- Turns a shaft's rotation into the stroke that wiggles a toy's body: 2 mm each way.
- Datum: shoulder of the shaft, distances outward.
- Shaft end: 1.6 mm steel, knurled, 3.45 mm long with a 0.3 mm chamfer at its tip. The part is pressed on by hand up to the shoulder and should end flush.
- Slider: acetal. Its plate lies from -0.05 to 1.15 mm and has a slot 3.4 mm wide along the stroke, which needs something to guide it. Two faces stand on the plate up to 2.75 mm, 7.6 mm apart in the direction of the stroke.
- Force on the slider: at most 1.8 N, when the body is held. Speed about 75 rpm.
- The worker can't see or set an angle.
- 200,000 a year.

An eccentric disc between two flat faces gives the stroke in both directions without a return spring, and it works from any starting angle, so it can be pressed on at any angle. The slider must first be shifted until its faces stand on both sides of the disc: the disc's chamfer and the play take up only 0.5 mm.

The disc is 7.4 mm across, 0.2 mm less than the space between the faces, and sits 2 mm off the shaft. That is about the smallest disc that still encloses the hub: 2 + 1.6 = 3.6 mm against a radius of 3.7 mm.

The hub, 3.2 mm across, reaches through the slider's slot to the shoulder. It guides the slider with 0.2 mm of play and makes the press fit 3.05 mm long: 3.45 mm less the chamfer on the shaft's tip and the bore's 0.1 mm lead-in. The disc starts 0.1 mm above the plate, so it also keeps the slider on. The worst torque is 1.8 x 2 = 3.6 N mm, plus the friction of the disc's rim on the face, 0.2 x 1.8 x 3.7 = 1.3 N mm: 4.9 N mm in all, which the 1.54 mm bore on the knurl has to hold.

It is moulded in nylon to run on the acetal slider, and gated on its outer face, where nothing rubs.

The model, in build123d:

```python
"""Tail cam.

The shaft lies on z, which points outward; z = 0 is the disc's inner face, and the shaft's shoulder is at z = -1.25.
The levels below count from the toy's middle, where that shoulder is at 7.35.
"""

import math
from build123d import *

CAM_BORE_D = 1.54
THROW = 2
TAIL_CAM_D = 7.4
CAM_LEVELS = (8.6, 10.8)
CAM_HUB_D, CAM_HUB_LEVEL = 3.2, 7.35  # a cam's hub reaches through its slider, and guides it


def slope(angle):
    return math.tan(math.radians(angle))


def rod(start, end, d, draft=0.0):
    """A round of diameter d at start, which widens toward end by the draft."""
    way = Vector(end) - Vector(start)
    plane = Plane(origin=start, z_dir=way)
    return Solid.make_cone(d / 2, d / 2 + way.length * slope(draft), way.length, plane) if draft else Solid.make_cylinder(d / 2, way.length, plane)


def upright(at, z0, z1, d, draft=0.0):
    return rod((*at, z0), (*at, z1), d, draft)


def lead_in(mouth, way, d, size=0.3):
    """The chamfer at the mouth of a bore that runs along way."""
    way = Vector(way)
    return rod(Vector(mouth) + way * (size + 0.1), Vector(mouth) - way * 0.1, d - 0.2, 45)


def pin(start, end, d, size=0.3):
    """A peg with a chamfered end."""
    way = (Vector(end) - Vector(start)).normalized()
    neck = Vector(end) - way * size
    return rod(start, neck, d).fuse(rod(neck, end, d, -45))


def end_bore(z0, z1, d):
    """A bore for a shaft's stepped end; its lead-in at z0 leaves a land for the shoulder."""
    return [upright((0, 0), z0, z1, d), lead_in((0, 0, z0), (0, 0, 1), d, 0.1)]


d = TAIL_CAM_D

top, hub_end = CAM_LEVELS[1] - CAM_LEVELS[0], CAM_HUB_LEVEL - CAM_LEVELS[0]
with BuildPart() as cam:
    add([pin((THROW, 0, top), (THROW, 0, 0), d, 0.4), pin((0, 0, top), (0, 0, hub_end), CAM_HUB_D, 0.2)])
    add(end_bore(hub_end, top, CAM_BORE_D), mode=Mode.SUBTRACT)

result = cam.part
```
